A small four-wheeled teaching car needs its base plate, which carries the drives, boards and end walls. 2,000 a year, indoor use, assembled by pupils with screws.

Datum: plate centre, x forward, y left.
- Wheels: inner faces at y = ±75.5, for x = ±31 to ±111.
- Drive blocks: M3 screws from below at x = ±87 and ±96, y = ±43.1 and ±66.9; heads 7.5 across.
- End walls, 5 thick, at x = 115 and −107.5: M3 at y = ±33, tabs 5 wide at y = ±24.5.
- Controller: M3 at x = 32.5 and −15.5, y = ±30.
- Line sensor below: M3 at (92.5, ±24); its plug, 4.5 along x by 16 along y, rises at (92.5, 0).
- Receiver saddle on top: M3 at (−46, ±30.5); screw heads 5.6 across protrude below it at (−37, ±26.5).
- Motor leads, 2.8 wide, tied down at (±70, ±31).
- Leaning on the car bends the plate across with up to 1.7 N m at each wheel.

This plate is mostly a hole pattern, so I laser-cut it from 3 mm acrylic: no tool to pay off over 2,000 a year, and every hole comes in one pass.

Over a strip 40 mm wide, less the two 3.4 mm holes of the inner block screws, 1.7 N m makes 1,700 / (33.2 × 3² / 6) = 34 MPa. At the holes' edges it rises about 1.9 times, to 65 MPa, against about 70 at which acrylic breaks. That holds, but barely, and acrylic doesn't yield before it cracks: before the batch is cut, one plate must bear the 1.7 N m at each wheel without cracks at these holes.

The outer block screws set the width. At the wheels the plate is 144 wide, which leaves 3.4 mm of web outside those holes and 3.5 mm to the wheels. Between the axles it narrows to 98. It is 242 long, so 3.25 mm remains ahead of the front wall's tab holes.

Screw holes are 3.4. Tab holes are 5.4 by 5.5, with the larger play across the wall's sheet. The sensor's plug passes an 8 by 21 window, and the saddle's screw heads sink into 6.6 holes so that it lies flat. A pair of small slots at each motor lead takes a cable tie.

The part in build123d (millimetres):

```python
"""Floor plate."""

import math
from build123d import *

SHEET = 3                         # plates that lie flat
UPRIGHT = 5                       # plates that stand and trap nuts
AXLE_X = 71
PLAY, SHEET_PLAY = 0.4, 0.5       # between cut edges; across a sheet, whose thickness strays more
TAB = 5
M3_HOLE = 3.4
BODY_X, BODY_Y = 121, 70
CORNER = [(BODY_X, 50), (116.5, 56), (116, 61), (110, 63), (104, BODY_Y)]   # the plate's scalloped corner
CORNER_BUMP_R = 5
TAIL = [(113, 0), (113, 27.5), (BODY_X, 35.5)]
FLOOR_Y = 72                      # behind the wheels the floor is wider, so the blocks' screws stand 1.5 d from its edge
FLOOR_SIDE = [*CORNER[:-1], (102, FLOOR_Y), (74, FLOOR_Y), (53, 49)]
FLOOR_SLOT, FLOOR_SLOT_AT = (5, 16), (62, 20)      # four spare cable slots, which the car's own cables don't use
GRILLE_X = (115, -107.5)
GRILLE_SCREW_Y, GRILLE_TAB_Y = 33, 24.5
MOTOR_Y = 55
BOX_T = 18.8
BOX_HOLE_X = 20.5
BLOCK_T = 5
BLOCK_PORT_X = 4.5
BLOCK_Y = (BOX_T + BLOCK_T) / 2
MAIN_X = 8.5
MAIN_HOLES = [(x, y) for x in (-24, 24) for y in (-30, 30)]
LINE_HOLES = [(-7, -24), (-7, 24)]
LINE_X = 99.5
LINE_SOCKET, LINE_WINDOW = (-7, 0), (8, 21)
LEAD_TIE_AT = (70, 31)
LEAD_TIE_HOLE = (3.2, 2.2)
LEAD_TIE_PITCH = 5.2
SADDLE_SCREWS = (-46, 30.5)
BRIDGE_X = -37
BRIDGE_SCREW_Y = 26.5
SIDES = (1, -1)


def both_sides(half):
    """A whole outline from its half on the +y side."""
    return half + [(x, -y) for x, y in reversed(half) if y]


def backward(points):
    return [(-x, y) for x, y in reversed(points)]


def round_corners(sketch, points, radius):
    fillet([v for v in sketch.vertices() if any(math.dist((abs(v.X), abs(v.Y)), (abs(x), abs(y))) < 0.01 for x, y in points)], radius)


def grille_seat(x):
    """Screw holes and tab holes for an end wall."""
    with BuildSketch(mode=Mode.PRIVATE) as seat:
        with Locations(*[(x, s * GRILLE_SCREW_Y) for s in SIDES]):
            Circle(M3_HOLE / 2)
        with Locations(*[(x, s * GRILLE_TAB_Y) for s in SIDES]):
            Rectangle(UPRIGHT + SHEET_PLAY, TAB + PLAY)
    return seat.sketch


BLOCK_SCREWS = [(e * (AXLE_X + BOX_HOLE_X) + p * BLOCK_PORT_X, s * MOTOR_Y + b * BLOCK_Y) for e in SIDES for s in SIDES for b in SIDES for p in SIDES]

with BuildPart() as plate:
    with BuildSketch() as outline:
        Polygon(*both_sides(FLOOR_SIDE + backward(TAIL + FLOOR_SIDE)), align=None)
        round_corners(outline, CORNER[2:3], CORNER_BUMP_R)
        for x in GRILLE_X:
            add(grille_seat(x), mode=Mode.SUBTRACT)
        with Locations(*BLOCK_SCREWS, *[(MAIN_X + x, y) for x, y in MAIN_HOLES], *[(LINE_X + x, y) for x, y in LINE_HOLES],
                       *[(SADDLE_SCREWS[0], s * SADDLE_SCREWS[1]) for s in SIDES]):
            Circle(M3_HOLE / 2, mode=Mode.SUBTRACT)
        with Locations(*[(BRIDGE_X, s * BRIDGE_SCREW_Y) for s in SIDES]):
            Circle(3.3, mode=Mode.SUBTRACT)    # room for the screw heads below the saddle
        with Locations((LINE_X + LINE_SOCKET[0], 0)):
            RectangleRounded(*LINE_WINDOW, 1.5, mode=Mode.SUBTRACT)
        with GridLocations(2 * FLOOR_SLOT_AT[0], 2 * FLOOR_SLOT_AT[1], 2, 2):
            RectangleRounded(*FLOOR_SLOT, 1.5, mode=Mode.SUBTRACT)
        with GridLocations(2 * LEAD_TIE_AT[0], 2 * LEAD_TIE_AT[1], 2, 2), GridLocations(0, LEAD_TIE_PITCH, 1, 2):
            RectangleRounded(*LEAD_TIE_HOLE, 0.5, mode=Mode.SUBTRACT)
    extrude(amount=SHEET)

result = plate.part
```
